The front end plate of a servo motor closes the housing's 168 mm bore, carries the 45 × 100 × 25 mm front bearing and a 45 × 62 × 7 mm shaft seal, and holds the 32 kg motor, with up to 119 N·m, on its machine. Measured back from the mounting face, the bearing lies at 8 to 33 mm, the seal at −3.2 to 3.8, and the housing's face, 180 mm across, at 20, with M8 threads at (−45.5, 82) and its quarter turns and a 6 mm dowel at (−45.5, −82); the machine has a 114.3 mm recess, 6 deep, and M12 threads on a 200 mm circle at 45°, and a flat ring with four M5 screws on a 115 mm circle at 45° presses on the bearing's rear. The casing is washed down and reaches 125 °C; 2,400 are needed a year.

At 2,400 a year a permanent mould pays, and A356 poured by gravity suits the 20 mm thick flange beside a 5 mm web. Eight ribs tie the boss to the rim. The bearing seat and the 7.5 mm long rear spigot are turned in one chucking, so the rotor runs true to the stator. The spigot carries an O-ring.

The boss ends at 32.8 mm, 0.2 short of the bearing's rear face, so the flat ring clamps the bearing and not the boss. The mounting face must stay flat, so the heads of the four M8 screws sink into notches 13 mm deep. At 15 kN each, these screws hold 4 × 15,000 × 0.15 × 0.094 = 846 N·m by friction, far above 119. The dowel's hole is 6.3 mm: the spigot centres the joint, and the dowel only sets its angle.

The part in CadQuery (millimetres):

```python
"""Front shield."""

import math
import cadquery as cq


def polar(radius, angle):
    return radius * math.cos(math.radians(angle)), radius * math.sin(math.radians(angle))


def turned_by(point, angle):
    c, s = polar(1, angle)
    return point[0] * c - point[1] * s, point[0] * s + point[1] * c


def around(point, count):
    """The point and its copies at even steps about the axis."""
    return [turned_by(point, 360 * k / count) for k in range(count)]


def lathed(outline):
    """A round piece, from the (diameter, z) corners of its half section."""
    return cq.Workplane("XZ").polyline([(d / 2, z) for d, z in outline]).close().revolve(360, (0, 0, 0), (0, 1, 0))


def drilled(body, z, points, d, depth, tap=0, tap_depth=0):
    """The body with holes at the points of a face at z that looks toward +Z: d to its depth, with a metric thread."""
    mouth = tap or d
    wall = [(mouth + 2 * EDGE, 0), (mouth, -EDGE)]
    if tap:
        wall += [(tap, -tap_depth), (d, -tap_depth)]
    tip = -depth - d / 2 * math.tan(math.radians(90 - DRILL_POINT / 2))
    room = lathed([(0, 0), *wall, (d, -depth), (0, tip)])
    for x, y in points:
        body = body.cut(room.translate((x, y, z)))
    return body


EDGE = 0.3  # chamfer at the mouth of a hole
LEAD_IN = 0.6  # chamfer of spigots, bores and seats
DRILL_POINT = 140
POURED_STOCK = 1
OUTER_DRAFT = 1
INNER_DRAFT = 2
SPIGOT_L, SPIGOT_PLAY = 7.5, 0.06
O_GROOVE_W = 2.7
O_GROOVE_DEPTH = 1.5
O_GROOVE_AT = 2.2
SEAT_GRIP = 0.03
DOWEL_D, DOWEL_L = 6, 12  # m6 in H7
DOWEL_PLAY = 0.3  # round a dowel's free end: the spigot centres the joint, and the dowel only clocks it
M8_THROUGH = 9
FRONT_BEARING = (45, 100, 25)
MOTOR_SEAL = (45, 62, 7)
FLANGE, FLANGE_T, FLANGE_CORNER = 180, 20, 20
PILOT_D, PILOT_L, PILOT_PLAY = 114.3, 3.2, 0.03
FLANGE_BOLTS = around(polar(100, 45), 4)
FLANGE_HOLE_D = 13.5
BODY_D = 176
TIE_X, TIE_Y = 45.5, 82
FRONT_TIES, REAR_TIES = around((-TIE_X, TIE_Y), 4), around((TIE_X, TIE_Y), 4)
FRONT_DOWEL = REAR_TIES[2]
STATOR_D = 168
FRONT_BEARING_X = 8
RETAINER_X = FRONT_BEARING_X + FRONT_BEARING[2]
RETAINER_NIP = 0.2  # the outer ring stands so far out of its boss: the retainer dishes and clamps it with about 3 kN, hot or cold
FRONT_BOSS_TOP = RETAINER_X - RETAINER_NIP
RETAINER_D = 130
RETAINER_BORE = 86
RETAINER_SCREWS = around(polar(57.5, 45), 4)
SHIELD_ROOM_D, FRONT_WEB, FRONT_BOSS_D, RIB_T, FRONT_RIBS, SCREW_BOSS_D = 159, 5, 109, 4, 8, 11
NOTCH_W, NOTCH_DEPTH = 18, 13
SEAL_FLOOR = MOTOR_SEAL[2] - PILOT_L
BEYOND = 270  # a diameter that lies outside every piece


def front_shield_casting():
    s, top = POURED_STOCK, FLANGE_T + POURED_STOCK
    flange = (
        cq.Workplane("YX", origin=(0, 0, top))
        .placeSketch(cq.Sketch().rect(FLANGE, FLANGE).vertices().fillet(FLANGE_CORNER))
        .extrude(top + s, taper=OUTER_DRAFT)
        .cut(cq.Workplane("XY").cylinder(3 * FLANGE_T, SHIELD_ROOM_D / 2 + 2))
    )
    # pocketed pilot, web, bearing boss, rim and spigot
    core = lathed([
        (51.6, FRONT_WEB + 1.5), (52, SEAL_FLOOR - s), (MOTOR_SEAL[1] - 2.5 * s, SEAL_FLOOR - s), (MOTOR_SEAL[1] - 2 * s, -PILOT_L - s), (71, -PILOT_L - s),
        (72, 1), (104, 1), (105, -PILOT_L - s), (PILOT_D + 2 * s, -PILOT_L - s), (PILOT_D + 2.5 * s, -s), (STATOR_D + 2.5 * s, -s),
        (STATOR_D + 2.5 * s, top), (STATOR_D + 2 * s, top + SPIGOT_L), (SHIELD_ROOM_D, top + SPIGOT_L), (SHIELD_ROOM_D - 1.5, FRONT_WEB),
        (FRONT_BOSS_D + 2, FRONT_WEB), (FRONT_BOSS_D, FRONT_BOSS_TOP + s), (FRONT_BEARING[1] - 2 * s, FRONT_BOSS_TOP + s), (FRONT_BEARING[1] - 3.5 * s, FRONT_BEARING_X + s),
        (RETAINER_BORE - 2 * s, FRONT_BEARING_X + s), (RETAINER_BORE - 2.5 * s, FRONT_WEB + 1.5)])
    core = core.edges("%CIRCLE").filter(lambda e: abs(e.Center().z - 1) < 0.01).fillet(1.5)
    core = core.edges("%CIRCLE").filter(lambda e: abs(e.Center().z - FRONT_WEB) < 0.01).fillet(2)
    ribs = (
        cq.Workplane("XY", origin=(0, 0, FRONT_WEB - 1))
        .polarArray((FRONT_BOSS_D + SHIELD_ROOM_D) / 4, 0, 360, FRONT_RIBS)
        .rect((SHIELD_ROOM_D - FRONT_BOSS_D) / 2 + 4, RIB_T + 0.5)
        .extrude(FLANGE_T - FRONT_WEB, taper=INNER_DRAFT)
    )
    # bosses of the retainer's screws
    bosses = (
        cq.Workplane("XY", origin=(0, 0, FRONT_WEB - 1))
        .pushPoints(RETAINER_SCREWS)
        .circle(SCREW_BOSS_D / 2 + 1)
        .extrude(FRONT_BOSS_TOP + s - FRONT_WEB + 1, taper=INNER_DRAFT)
    )
    casting = flange.union(core).union(ribs).union(bosses)
    # notches for the heads of the tie screws
    notch = (
        cq.Workplane("XY", origin=(0, 0, -s))
        .center(-TIE_X, TIE_Y + NOTCH_W / 2)
        .slot2D(2 * NOTCH_W, NOTCH_W, 90)
        .extrude(NOTCH_DEPTH + s, taper=INNER_DRAFT)
    )
    for k in range(4):
        casting = casting.cut(notch.rotate((0, 0, 0), (0, 0, 1), 90 * k))
    return casting


pilot_d = PILOT_D - PILOT_PLAY
spigot_d, spigot_end = STATOR_D - SPIGOT_PLAY, FLANGE_T + SPIGOT_L
seat_d = FRONT_BEARING[1] - SEAT_GRIP
machined = lathed([
    (MOTOR_SEAL[1], SEAL_FLOOR), (MOTOR_SEAL[1], -PILOT_L + LEAD_IN), (MOTOR_SEAL[1] + 2 * LEAD_IN, -PILOT_L),
    (pilot_d - 2 * LEAD_IN, -PILOT_L), (pilot_d, -PILOT_L + LEAD_IN), (pilot_d, 0),
    (BEYOND, 0), (BEYOND, FLANGE_T),
    (spigot_d, FLANGE_T), (spigot_d, spigot_end - LEAD_IN), (spigot_d - 2 * LEAD_IN, spigot_end),
    (RETAINER_D + 10, spigot_end), (RETAINER_D + 10, FRONT_BOSS_TOP),
    (seat_d + 2 * LEAD_IN, FRONT_BOSS_TOP), (seat_d, FRONT_BOSS_TOP - LEAD_IN), (seat_d, FRONT_BEARING_X),
    (RETAINER_BORE, FRONT_BEARING_X), (RETAINER_BORE, FRONT_WEB + 0.5), (54, FRONT_WEB + 0.5), (54, SEAL_FLOOR)])

# the O-ring's groove in the spigot
groove_d, groove_z = STATOR_D - 2 * O_GROOVE_DEPTH, FLANGE_T + O_GROOVE_AT
groove = lathed([(groove_d, groove_z), (BODY_D, groove_z), (BODY_D, groove_z + O_GROOVE_W), (groove_d, groove_z + O_GROOVE_W)])

shield = front_shield_casting().intersect(machined).cut(groove)
shield = drilled(shield, FLANGE_T, FLANGE_BOLTS, FLANGE_HOLE_D, FLANGE_T + 1)
shield = drilled(shield, FLANGE_T, FRONT_TIES, M8_THROUGH, FLANGE_T - NOTCH_DEPTH + 1)
shield = drilled(shield, FLANGE_T, [FRONT_DOWEL], DOWEL_D + DOWEL_PLAY, DOWEL_L / 2 + 0.5)
shield = drilled(shield, FRONT_BOSS_TOP, RETAINER_SCREWS, 4.2, 14, tap=5, tap_depth=11)

result = shield
```
